A tiny brushed motor drives a gear train, and this is the first gear, on the motor's shaft. All heights are from the motor's front face.

1. The shaft is plain, 0.8 mm across, and ends at 3.0 mm. A fixed boss round it reaches 0.8 mm.
2. The mate is a nylon wheel 5.6 mm away: 46 teeth, module 0.2, 20°, between heights 1.3 and 2.3 mm. It is 9.44 mm over the tips and 8.48 at the roots, with teeth 0.21 mm thick at the pitch circle.
3. Ratio 4.6 : 1.
4. Another wheel, from 4.3 mm up, comes within 0.65 mm of the shaft's axis.
5. Up to 29,000 rpm, and 1.15 mN m at stall.
6. It must run quietly with a trace of grease, swell in damp air without jamming, and cost next to nothing at 500,000 a year.

Ten teeth give the 4.6 : 1. At 1.15 mN m on a 1 mm pitch radius the teeth carry only about 1.2 N, so strength does not decide. Filling the fine teeth does, and nylon fills them. The pinion is injection moulded.

The teeth are 0.34 mm thick. With the mate's 0.21 mm that leaves 0.08 mm of backlash for swelling, and the tips clear the mate's roots by 0.1 mm.

The bore is 0.75 mm, a press fit of 0.05 mm on the plain shaft, with about 0.4 mm of wall to the tooth roots. It is closed at the top by a 0.6 mm cap. The pinion is pressed on until the shaft meets that cap, which sets its height without a gauge: from 1.2 to 3.6 mm, clear of the boss below and the wheel above. The cap also gives the mould a central gate.

CAD program (OpenSCAD, mm):

```openscad
// Pinion. Its open end is at z = 0, which is 1.2 mm above the motor's front face.

$fn = 96;

UPPER_SEAM = 16.0;
WALL = 1.1;
DECK = UPPER_SEAM - WALL;  // the motor's front face; like PINION_Z, a height above the base of the case
LEAD_IN = 0.15;  // chamfer at the bore's mouth

// Gear mesh
MODULE = 0.2;
PINION_TEETH = 10;
PRESSURE_ANGLE = 20;
PINION_TIP = 1.3;  // addenda, in modules
WHEEL_TIP = 0.6;
THICKNESS = 1.7;
ROOT_GAP = 0.1;
ROOT_RISE = 0.3;  // height of the round roots, in modules

PINION_Z = 16.1;  // the pinion is pressed on until the shaft meets its closed end
PINION_CAP = 0.6;
MOTOR_SHAFT_L = 3.0;
PINION_BORE = 0.75;
PINION_H = DECK + MOTOR_SHAFT_L + PINION_CAP - PINION_Z;

FLANK_STEPS = 12;
ROOT_STEPS = 16;
eps = 0.01;

function at(r, angle) = r * [cos(angle), sin(angle)];

// Involute function, in degrees
function inv(angle) = tan(angle) * 180 / PI - angle;

// Chamfers the mouth of a bore that runs up from z = 0.
module lead_in(d) {
    translate([0, 0, -eps])
        cylinder(h = LEAD_IN + eps, r1 = d / 2 + LEAD_IN + eps, r2 = d / 2);
}

// Involute spur teeth, the first one centred on +x; the round root clears the mate's tips.
module tooth_outline(teeth, addendum, mate_addendum, thickness) {
    base = MODULE * teeth / 2 * cos(PRESSURE_ANGLE);
    root = MODULE * (teeth / 2 - mate_addendum) - ROOT_GAP;
    tip = MODULE * (teeth / 2 + addendum);
    foot = root + ROOT_RISE * MODULE;
    start = max(base, foot);
    pitch = 360 / teeth;

    function half_angle(r) =
        thickness / teeth * 180 / PI + inv(PRESSURE_ANGLE) - inv(acos(min(base / r, 1)));

    radii = [for (i = [0 : FLANK_STEPS]) start + (tip - start) * i / FLANK_STEPS];

    // Round root: an arc from foot to foot, through the root circle midway between two teeth
    half_gap = pitch / 2 - half_angle(foot);
    half_chord = foot * sin(half_gap);
    rise = foot * cos(half_gap) - root;
    root_r = (half_chord * half_chord + rise * rise) / (2 * rise);
    sweep = atan2(half_chord, root_r - rise);

    polygon([
        for (k = [0 : teeth - 1])
            let (a = k * pitch, mid = a + pitch / 2)
            each concat(
                [for (r = radii) at(r, a - half_angle(r))],
                [at(tip, a)],
                [for (i = [FLANK_STEPS : -1 : 0]) at(radii[i], a + half_angle(radii[i]))],
                [for (i = [0 : ROOT_STEPS])
                    at(root + root_r, mid)
                    + at(root_r, mid + 180 + sweep * (1 - 2 * i / ROOT_STEPS))]
            )
    ]);
}

// The small gear of the mesh, with a tooth toward its mate.
module pinion_outline() {
    tooth_outline(PINION_TEETH, PINION_TIP, WHEEL_TIP, THICKNESS);
}

module pinion() {
    difference() {
        linear_extrude(height = PINION_H)
            pinion_outline();
        translate([0, 0, -eps])
            cylinder(h = PINION_H - PINION_CAP + eps, d = PINION_BORE);
        lead_in(PINION_BORE);
    }
}

pinion();
```
